- The wall under the rear edge of a rotary mower's deck. It keeps feet away from the blades, yet the cuttings must leave at this end.
- Datum: the centre of the deck's rear edge, an arc of 600 mm radius that reaches 52.3° to either side. Heights run down from the deck's underside.
- The cutting circle is 900 mm across, and its centre lies 109 mm behind the datum. The blade tips run 93 mm down.
- A rubber strip, 100 mm deep and slit into ten equal flaps, hangs against the outside. A 30 mm deep steel band clamps it with nine M8 screws, 11.5° apart and 15 mm down.
- The deck and the side walls that it meets are mild steel.
- Hit by stones and wet cuttings.
- 400 a year.

Guarding and discharge pull in opposite directions, so the rim is whole in the middle and has windows at its ends. It is 98 mm deep all along. That is about 5 mm below the blade tips, and it stops both a foot and a flap that is pushed inward. Behind the middle six flaps, 31.4° to either side, it has no windows: the tips pass 38 mm inside it, too near for them.

Beyond that, over about 219 mm at each end, the cuttings leave and push the flaps out. If the rim were only 30 mm deep there, like the clamping band, the rubber alone would be the guard, and it doesn't stop a foot: at the inner end the tips pass only 57 mm inside the rim. So each end has five windows 34 mm wide and 56 mm high that begin 30 mm down, with uprights of nearly 10 mm between them and at the side wall. For windows as short as these and up to 35 mm wide ISO 13857 asks for 50 mm between them and the blades, beyond the reach of toes, and the nearest has 57 mm. The last millimetre of width is left to cutting and rolling. The windows keep 64% of the area that ends 30 mm deep would leave open, and whether wet cuttings still leave well through them has to be tried.

The rim is 3 mm S235, laser-cut with its nine 9 mm holes and ten windows and then rolled, so that it needs no tool of its own. Its outside has the deck's 600 mm radius, so it is welded flush under the edge and also stiffens it.

The model, in OpenSCAD:

```openscad
// Rear rim. It keeps feet and flaps out of the blades. The cuttings leave through the windows at its ends, and push the flaps out.

$fn = 96;

SIDES = [1, -1];  // right, left: the machine's rear is toward -y here
CLEAR_8 = 9;  // clearance hole
DECK_Z = 152;
DECK_T = 4;
DECK_W = 950;
REAR_R = 600;
REAR_ARC = asin(DECK_W / 2 / REAR_R);
RIM_T = 3;
SIDE_RIM_H = 98;
BAND_H = 30;
SKIRT_SCREW_Z = 133;
REAR_SCREWS = [for (k = [-4:4]) 11.5 * k];
ARC_FLAPS = 10;  // slit from one strip, they don't overlap
GUARD_ARC = REAR_ARC * 6 / ARC_FLAPS;  // behind the middle six flaps the rear rim has no windows
RIM_WINDOW = [34, 56];  // width, height: toes don't reach the blades through it
RIM_WINDOWS = [for (k = [0:4]) GUARD_ARC + (REAR_ARC - GUARD_ARC) * k / 5 + RIM_WINDOW[0] / 2 / REAR_R * 180 / PI];  // degrees, to either side


// A place on radius r, a degrees from -y about z. Its y is radial.
module radial(r, a, z) {
    rotate([0, 0, a])
        translate([0, -r, z])
            children();
}


// A strip rolled to inside radius r about z, reaching arc degrees each way from -y. Its top is z = 0.
module arc_strip(r, arc, t, h, screws) {
    difference() {
        rotate([0, 0, -90 - arc])
            rotate_extrude(angle = 2 * arc, $fn = 720)
                translate([r, -h])
                    square([t, h]);
        for (a = screws)
            radial(r, a, SKIRT_SCREW_Z - DECK_Z + DECK_T)
                rotate([90, 0, 0])
                    cylinder(d = CLEAR_8, h = 4 * t, center = true);
    }
}


difference() {
    arc_strip(REAR_R - RIM_T, REAR_ARC, RIM_T, SIDE_RIM_H, REAR_SCREWS);
    for (s = SIDES, w = RIM_WINDOWS)
        radial(REAR_R, s * w, -BAND_H - RIM_WINDOW[1] / 2)
            cube([RIM_WINDOW[0], 4 * RIM_T, RIM_WINDOW[1]], center = true);
}
```
